- Houses spool, piston and pilot passages of a plug-in valve; 140,000 a year.
- Datum: x from the manifold's port face, z from its sole, y from the valve's middle. Valves stand 16 mm apart.
- Deck at z 34.5, and 28 beyond x 74: ports 2.8 × 8 mm at x 28, 34, 40, 46, 52; pilot supply x 70; M3 screws (21.5, 6), (58.5, −6).
- Axis z 46.5: four spool seals, 0.09 mm proud of a 6.5 mm bore, cross port edges; a 10 mm piston stops at x 68.6.
- End cap: M8 × 0.75 from x 6, seated at x 14.
- Pilot face x 83.5: nozzle z 36.5; exhaust tube y 5.4, z 40.8; M2 screws (y, z) (−5.7, 41.5), (5.7, 31.5).
- In the 10 bar test, exhaust shut, the port seals lift it: 30 × 11.2 × 1.0 = 336 N.
- Hosed down; unoiled air.

The spool's seals stand only 0.09 mm proud, so the bore must be parallel. Even 0.5 degrees of draft would open it by 24 × tan 0.5° = 0.21 mm per side across the ports. The bore is therefore cast only as a lead from either end, then drilled through and reamed.

The outer shape is die cast in aluminium A380. Five chambers are cored from the sole and ring the bore, so air reaches the spool from all sides. The port edges and bore mouths that a seal crosses have 30 degree ramps. The piston's seal also passes the mouth of the cross-hole at x 78.4 on its way in. The seal's lip stands 0.12 mm proud of the bore and springs into the hole, where a sharp edge could nick it; the edge is therefore rounded by 0.2 mm.

The body is 15.7 mm wide, 0.3 mm less than the pitch. A screw hole at y 6 would leave 0.25 mm of wall, so the flank swells by 0.8 mm there. A hollow in the opposite flank clears the neighbour's swelling.

Drilled passages lead pilot air to the nozzle and the piston, and take the pilot's exhaust to the room round the piston's stem. The two 2.45 mm cross-holes are drilled from below and plugged. Paint covers the outside, with seal faces and bores masked.

The model, in CadQuery:

```python
"""Valve body."""

from math import radians, sqrt, tan
import cadquery as cq

PITCH = 16
TOP = 53.5  # the valve's upper face
DRAFT = 0.5
HEAD_BORE = 6.4
LEAD_IN = 0.25  # every port edge and bore mouth that a seal passes has a ramp this deep
LEAD_L = LEAD_IN * sqrt(3)
DECK, STEP_X, STEP_Z = 34.5, 74, 28
PORT_X = 40
PORT_PITCH = 6
PORTS = [PORT_X + k * PORT_PITCH for k in range(-2, 3)]
MOUNT_Y = 6
MOUNTS = [(21.5, MOUNT_Y), (58.5, -MOUNT_Y)]
PILOT_X = 70
PILOT_D = 2
BODY_X, NECK_X, SEAM_X, BODY_W, NECK_W = 6, 75.5, 83.5, 15.7, 12
RELIEF_W, RELIEF_H, SWELL_H, MOUNT_SEAT, MOUNT_HOLE = 6.8, 1, 0.8, 50, 3.2
TAG_POCKET, TAG_DEPTH = (9, 12, -2.4, 2.4), 0.6
LEG_X, LEG_Z, SHOULDER = STEP_X + 0.5, STEP_Z + 0.3, 43.5  # the flange that carries the pilot
STOCK, CORE_DRAFT = 0.3, 1
CHAMBER_W, CHAMBER_L, CHAMBER_Z, CHAMBER_GAP = 4, 9.6, 51, 3.56  # the last is their width at the bore
BODY_CORING, CORING_Z = [(7.5, 10, -5.5, 5.5), (12, 17, -5.5, 5.5), (18.5, 23.7, -5.5, 3), (56.3, 60.5, -3, 5.5), (62.2, 66.5, -5.5, 1)], 40.5
AXIS_Z = 46.5
BORE = 6.5
PISTON_BORE = 10
STROKE = 3
PISTON_T = 4.4
PLUG_T = 3.5
PLUG_STEM = 4
PISTON_X = SEAM_X - PLUG_T - PLUG_STEM
PISTON_STOP = PISTON_X - PISTON_T - STROKE
STEM_ROOM, STEM_ROOM_X = 8.5, 63  # open along the spool to the exhaust port at x 52
LEAD_INS = [(SEAM_X, PISTON_BORE), (STEM_ROOM_X, BORE)]
RAMPS = [(x - way * CHAMBER_GAP / 2, way) for x in PORTS for way in (1, -1)][2:]  # the edges that a seal passes, and the way that each faces
CAP_D = 8
CAP_PITCH = 0.75
CAP_TAP = 6.5
CAP_DRILL = 8
COIL_Z = 36.5
ROOM_D, ROOM_L, GLAND_D, GLAND_L = 7, 7, 8, 1.7
ROOM_X = SEAM_X - ROOM_L
CROSS_X = 78.4
CROSS_D = 2.45
CROSS_R = 0.2  # rounds the mouth in the piston bore, deeper than the seal's lip springs into it
RETURN_Y = 5.4
RETURN_RISE = 4.3
RETURN_HOLE, RETURN_END, RETURN_GLAND, RETURN_CROSS = 1.7, 64.6, 3.1, (65.7, 4.2)
PILOT_SCREWS, PILOT_TAP, PILOT_DRILL = [(-5.7, COIL_Z + 5), (5.7, COIL_Z - 5)], 6.5, 10
SCREW_D = 2
SCREW_PITCH = 0.4
SOLE = DECK - STOCK  # the cast underside, before the deck is milled
FLANK_ANGLE = 50


def level(z):
    return cq.Workplane("XY", origin=(0, 0, z))


def rod(d, start, end, z, y=0):
    """A cylinder along x."""
    return cq.Workplane("YZ", origin=(start, y, z)).circle(d / 2).extrude(end - start)


def cone(r1, r2, length, x, z, y=0, way=1):
    """A cone along x that starts at x with r1."""
    return cq.Solid.makeCone(r1, r2, length, cq.Vector(x, y, z), cq.Vector(way, 0, 0))


def lead_in(d, x, z, y=0):
    """The ramp at the mouth of a bore that ends at x."""
    return cone(d / 2, d / 2 + LEAD_IN, LEAD_L, x - LEAD_L, z, y)


def wedge(x, y, w, way, reach=2.5):
    """Corners of a trapezoid that is w wide at y and widens along y."""
    wide = w / 2 + reach / tan(radians(FLANK_ANGLE))
    return [(x - way * w / 2, y), (x + way * w / 2, y),
            (x + way * wide, y + way * reach), (x - way * wide, y + way * reach)]


def cored(u0, u1, v0, v1, r, top, taper):
    """A cored pocket, given by its mouth at the sole, with a rounded roof."""
    mouth = cq.Sketch().rect(u1 - u0, v1 - v0).vertices().fillet(r)
    return (
        cq.Workplane("XY", origin=((u0 + u1) / 2, (v0 + v1) / 2, SOLE))
        .placeSketch(mouth)
        .extrude(top - SOLE, taper=taper)
        .faces(">Z").edges().fillet(0.6)
    )


def make_valve_casting():
    half, height = BODY_W / 2, TOP - SOLE
    inset = height * tan(radians(DRAFT))
    slope = tan(radians(FLANK_ANGLE))
    body = (
        cq.Workplane("YZ", origin=(BODY_X, 0, 0))
        .polyline([(-half, SOLE), (half, SOLE), (half - inset, TOP), (inset - half, TOP)]).close()
        .extrude(SEAM_X - BODY_X)
    )

    # Seen from above: it swells round its own screws and gives way to its neighbours'
    swell_w = RELIEF_W - 0.6 - 2 * SWELL_H / slope
    relief_w = RELIEF_W - 2 * RELIEF_H / slope + 2 * inset * tan(radians(FLANK_ANGLE / 2))
    for x, y in MOUNTS:
        way = 1 if y > 0 else -1
        swell = wedge(x, way * (half + SWELL_H), swell_w, -way)
        body = body.union(level(SOLE).polyline(swell).close().extrude(height, taper=DRAFT))
        relief = wedge(x, -way * (half - RELIEF_H - inset), relief_w, -way)
        body = body.cut(level(TOP).polyline(relief).close().extrude(-height, taper=DRAFT))

    # Neck
    for way in (-1, 1):
        side = [(x, way * y) for x, y in ((NECK_X - 1, PITCH / 2 + 1), (NECK_X + 0.6, NECK_W / 2),
                                          (SEAM_X + 1.3, NECK_W / 2), (SEAM_X + 1.3, PITCH / 2 + 1))][::way]
        body = body.cut(level(TOP).polyline(side).close().extrude(SHOULDER - TOP, taper=DRAFT))

    # Flange, flush with the seam
    leg_end = SEAM_X + 1.3
    leg = (
        level(SOLE)
        .center((LEG_X + leg_end) / 2, 0)
        .rect(leg_end - LEG_X, BODY_W)
        .extrude(LEG_Z - SOLE, taper=CORE_DRAFT)
        .cut(cq.Workplane("XY", origin=(SEAM_X, 0, LEG_Z - 1)).box(5, 2 * PITCH, 10, centered=(False, True, False)))
    )
    body = body.union(leg)

    # Screw seats and tag pocket
    body = body.cut(
        level(TOP)
        .pushPoints([(x, y + 2 * y / MOUNT_Y) for x, y in MOUNTS])
        .slot2D(4 + HEAD_BORE, HEAD_BORE, 90)
        .extrude(MOUNT_SEAT - TOP, taper=2 * CORE_DRAFT)
    )
    u0, u1, v0, v1 = TAG_POCKET
    body = body.cut(level(TOP).center((u0 + u1) / 2, (v0 + v1) / 2).rect(u1 - u0, v1 - v0).extrude(-TAG_DEPTH))

    # Five chambers that ring the bore, and the coring beside them
    for x in PORTS:
        body = body.cut(cored(x - CHAMBER_W / 2, x + CHAMBER_W / 2, -CHAMBER_L / 2, CHAMBER_L / 2, 1.1, CHAMBER_Z, CORE_DRAFT))
    grow = (CORING_Z - SOLE) * tan(radians(2 * CORE_DRAFT))
    for u0, u1, v0, v1 in BODY_CORING:
        body = body.cut(cored(u0 - grow, u1 + grow, v0 - grow, v1 + grow, 0.9 + grow, CORING_Z, 2 * CORE_DRAFT))
    return body


body = make_valve_casting()
body = body.cut(level(DECK).center(LEG_X / 2, 0).rect(LEG_X, 2 * PITCH).extrude(-STOCK))

# Spool bore, cap thread, stem's room and piston bore
for d, start, end in ((CAP_D, 0, BODY_X + CAP_TAP), (CAP_D - CAP_PITCH, 0, BODY_X + CAP_DRILL), (BORE, 0, SEAM_X),
                      (STEM_ROOM, STEM_ROOM_X, SEAM_X), (PISTON_BORE, PISTON_STOP, SEAM_X)):
    body = body.cut(rod(d, start, end, AXIS_Z))

# Pilot
for d, start in ((PILOT_D, PILOT_X), (ROOM_D, ROOM_X), (GLAND_D, SEAM_X - GLAND_L)):
    body = body.cut(rod(d, start, SEAM_X, COIL_Z))
for y, z in PILOT_SCREWS:
    body = body.cut(rod(SCREW_D, SEAM_X - PILOT_TAP, SEAM_X, z, y))
    body = body.cut(rod(SCREW_D - SCREW_PITCH, SEAM_X - PILOT_DRILL, SEAM_X, z, y))
for d, start in ((RETURN_HOLE, RETURN_END), (RETURN_GLAND, SEAM_X - GLAND_L)):
    body = body.cut(rod(d, start, SEAM_X, COIL_Z + RETURN_RISE, RETURN_Y))

# Ramps for the seals
for x, d in LEAD_INS:
    body = body.cut(lead_in(d, x, AXIS_Z))
body = body.cut(lead_in(GLAND_D, SEAM_X, COIL_Z))
body = body.cut(lead_in(RETURN_GLAND, SEAM_X, COIL_Z + RETURN_RISE, RETURN_Y))
for x, way in RAMPS:
    body = body.cut(cone(BORE / 2, BORE / 2 + 2 * LEAD_IN, 2 * LEAD_L, x - way * LEAD_L, AXIS_Z, way=way))

# Pilot supply, the way from the pilot to the piston, and the pilot's exhaust into the stem's room
for at, d, top in (((PILOT_X, 0), PILOT_D, COIL_Z + PILOT_D), ((CROSS_X, 0), CROSS_D, AXIS_Z), (RETURN_CROSS, CROSS_D, AXIS_Z)):
    body = body.cut(level(0).pushPoints([at]).circle(d / 2).extrude(top))
body = body.cut(level(0).pushPoints(MOUNTS).circle(MOUNT_HOLE / 2).extrude(TOP))

# The piston's seal passes the mouth of this cross-hole on its way in
mouth = cq.selectors.BoxSelector((CROSS_X - CROSS_D, -CROSS_D, AXIS_Z - PISTON_BORE / 2 - CROSS_R),
                                 (CROSS_X + CROSS_D, CROSS_D, AXIS_Z))
body = body.edges(mouth).fillet(CROSS_R)

result = body
```
